- Number: 100,000 a year, for a powered rehabilitation glove.
- Function: pass the push and pull of a bellows to the last bone of a finger or thumb.
- Datum: the point on the cloth under the part's support for the air plug, with the fingertip ahead. The plug's axis is 12 mm above the cloth.
- The plug has a round land of 13.6 mm diameter with a flat 6.25 mm below its axis. It enters lengthwise and must not turn.
- Behind the support is a bellows of up to 22 mm diameter, starting 3 mm away. Its soft 15.6 mm collar presses on the support.
- Ahead, the shortest finger pocket ends at 14.5 mm, and the thumb's at about 13.5 mm.
- A soft pad covers the part and is sewn down along two lines 13.5 mm apart, with the first stitches 3 mm ahead of the datum; it needs a feature to key into.
- Load: 25 N along the axis, toward the tip; 14 N back.
- Sweat, and a fingertip under thin cloth.

Only one support is possible, since the digit ends here. The bellows passes 12 − 11 = 1 mm above the cloth, so no covered foot fits under it. The part becomes an L with its foot pointing to the fingertip.

The push tips the clip toe down with 25 × 12 = 300 N mm. A long foot spreads that: the pad's first stitches hold the heel down, so a toe at 13 mm presses with about 300 / (13 − 3) = 30 N, and it still ends inside the shortest pocket, though that pocket's round end gives the toe less support. Its two front corners are rounded to 1 mm for the finger's sake.

I stamp it from 1 mm quarter-hard 304, which stands sweat, and tumble off the burrs. The closed eye is 13.8 mm inside and 17.2 mm outside, with a flat against turning. A slot of 7.6 by 3.6 mm takes the pad's key and leaves 6.4 mm of the 10 mm foot. The moment there is at most 25 × 11.5 = 288 N mm, so the stress is 288 / 1.07 = 270 MPa, about half of yield.

The part in FreeCAD (millimetres):

```python
"""Tip clip."""

import math
import FreeCAD as App
import Part
from FreeCAD import Vector

STAND = 12              # plug's axis over the cloth
CLIP_T, CLIP_BEND, CLIP_W = 1.0, 1.0, 10
CLIP_EYE, CLIP_HOLE, CLIP_SLOT = 17.2, 13.8, 3.6
EYE_FLAT = 0.55      # height of the flat at the bottom of the eye: the plug cannot turn and wind up its bellows
FOOT = 13      # of the clip, which has one eye


def clip_slot():
    """The middle of the opening in a clip's foot, and the distance between the centres of its ends."""
    start, end = CLIP_T / 2 + CLIP_BEND + 2, FOOT - 1.9
    return (start + end) / 2, round(end - start - CLIP_SLOT, 1)


def slot_plan():
    middle, run = clip_slot()
    x1, x2, r = middle - run / 2, middle + run / 2, CLIP_SLOT / 2
    a, b, c, d = Vector(x1, -r, 0), Vector(x2, -r, 0), Vector(x2, r, 0), Vector(x1, r, 0)
    return Part.Face(Part.Wire([
        Part.LineSegment(a, b).toShape(),
        Part.Arc(b, Vector(x2 + r, 0, 0), c).toShape(),
        Part.LineSegment(c, d).toShape(),
        Part.Arc(d, Vector(x1 - r, 0, 0), a).toShape(),
    ]))


def clip_eye():
    """A leg above its bend, across and up: it widens into a closed eye."""
    half, outer, low = CLIP_W / 2, CLIP_EYE / 2, CLIP_T + CLIP_BEND
    tangent = math.atan2(half, STAND - low) + math.acos(outer / math.hypot(half, STAND - low))
    y, z = outer * math.sin(tangent), STAND - outer * math.cos(tangent)
    a, b, c, d = Vector(0, -half, low), Vector(0, half, low), Vector(0, y, z), Vector(0, -y, z)
    leg = Part.Face(Part.Wire([
        Part.LineSegment(a, b).toShape(),
        Part.LineSegment(b, c).toShape(),
        Part.Arc(c, Vector(0, 0, STAND + outer), d).toShape(),
        Part.LineSegment(d, a).toShape(),
    ]))

    inner = CLIP_HOLE / 2
    flat = STAND - inner + EYE_FLAT
    chord = math.sqrt(inner ** 2 - (STAND - flat) ** 2)
    e, f = Vector(0, -chord, flat), Vector(0, chord, flat)
    hole = Part.Face(Part.Wire([
        Part.LineSegment(e, f).toShape(),
        Part.Arc(f, Vector(0, 0, STAND + inner), e).toShape(),
    ]))
    return leg, hole


half, low = CLIP_T / 2, CLIP_T + CLIP_BEND

# foot and bend, from the side
bend_x, diagonal = half + CLIP_BEND, math.sqrt(0.5)
points = [Vector(x, -CLIP_W / 2, z) for x, z in (
    (bend_x, 0), (FOOT, 0), (FOOT, CLIP_T), (bend_x, CLIP_T), (half, low), (-half, low))]
inside = Vector(bend_x - CLIP_BEND * diagonal, -CLIP_W / 2, low - CLIP_BEND * diagonal)
outside = Vector(bend_x - low * diagonal, -CLIP_W / 2, low - low * diagonal)
side = Part.Face(Part.Wire([
    Part.LineSegment(points[0], points[1]).toShape(),
    Part.LineSegment(points[1], points[2]).toShape(),
    Part.LineSegment(points[2], points[3]).toShape(),
    Part.Arc(points[3], inside, points[4]).toShape(),
    Part.LineSegment(points[4], points[5]).toShape(),
    Part.Arc(points[5], outside, points[0]).toShape(),
]))
foot = side.extrude(Vector(0, CLIP_W, 0))

# leg with its eye
leg, hole = [face.translated(Vector(-half, 0, 0)).extrude(Vector(CLIP_T, 0, 0)) for face in clip_eye()]

part = foot.fuse(leg.cut(hole)).removeSplitter()
part = part.cut(slot_plan().extrude(Vector(0, 0, CLIP_T)))

# upright edges at the end of the foot
corners = [e for e in part.Edges
           if e.BoundBox.XMin > FOOT - 0.01 and e.BoundBox.YLength < 0.01]
part = part.makeFillet(CLIP_T, corners)

result = part
Part.show(result)
```
